The sheet cover of a pallet truck's fork carriage comes off for repairs. Its 2 mm top needs a support to be screwed down on, one on each side of a camera notch.

Measure from the truck's centre line and from the rear face of the upright carriage plate; the support's top is 704 mm above the floor. The M5 × 10 screws come from above, 100 and 205 mm out and 41 mm behind the plate. The cover is flat from 70 to 261 mm out, then curves down. An upright rib, 20 mm thick, ends under the support at 252 to 272 mm out. The support is welded to the plate, whose top edge lies 2 mm below the support's top, and to the rib. The cover's top ends 60 mm behind the plate; a rubber lip is stuck on its outside, from 50 mm behind the plate. The cover weighs under 10 kg, but people lean on it: allow 300 N. The pair comes to 600 pieces a year.

Someone leaning on the cover sets the load, and it is small: 300 N at the screws, 41 mm from the carriage plate, is 12 N·m. A flat strip of 6 mm S235, 175 mm long, carries that at about 12 MPa. I keep 6 mm for the thread: it gives an M5 screw more than its own diameter, so the cover can come off often without loose nuts.

The strip runs from 85 to 260 mm out. That leaves the camera's notch free, stays under the flat part of the cover and laps 8 mm over the rib, which supports its outer end. It is 49 mm deep: that leaves 8 mm of steel behind the screws' centres, and ends 11 mm short of the cover's rear edge.

Both free corners are rounded to 3 mm. It is laser-cut and tapped, and turned over it serves the other side.

CAD program (CadQuery, mm):

```python
"""Cover ledge, for the +x side.

x = 0 is the truck's centre line. The carriage plate's rear face lies at y = -86, and +y leads away behind it. z = 0 is the ledge's underside, 698 above the floor.
"""

import cadquery as cq

FACE, FACE_T, FRAME_T = -96, 2, 8  # the carriage's face, towards the pallet
FRAME_BACK = FACE + FACE_T + FRAME_T
LIP = (-36, -1.5)
NOTCH_HALF = 70
LEDGE_SCREWS = [(100, -45), (205, -45)]
LEDGE_T = 6
RIB_X = 252

ledge = (
    cq.Workplane("XY")
    .polyline([
        (NOTCH_HALF + 15, FRAME_BACK),
        (RIB_X + 8, FRAME_BACK),
        (RIB_X + 8, LIP[0] - 1),
        (NOTCH_HALF + 15, LIP[0] - 1),
    ])
    .close()
    .extrude(LEDGE_T)
    .edges("|Z and >Y")
    .fillet(3)
    .faces(">Z")
    .workplane(origin=(0, 0, 0))
    .pushPoints(LEDGE_SCREWS)
    .hole(5)
)

result = ledge
```
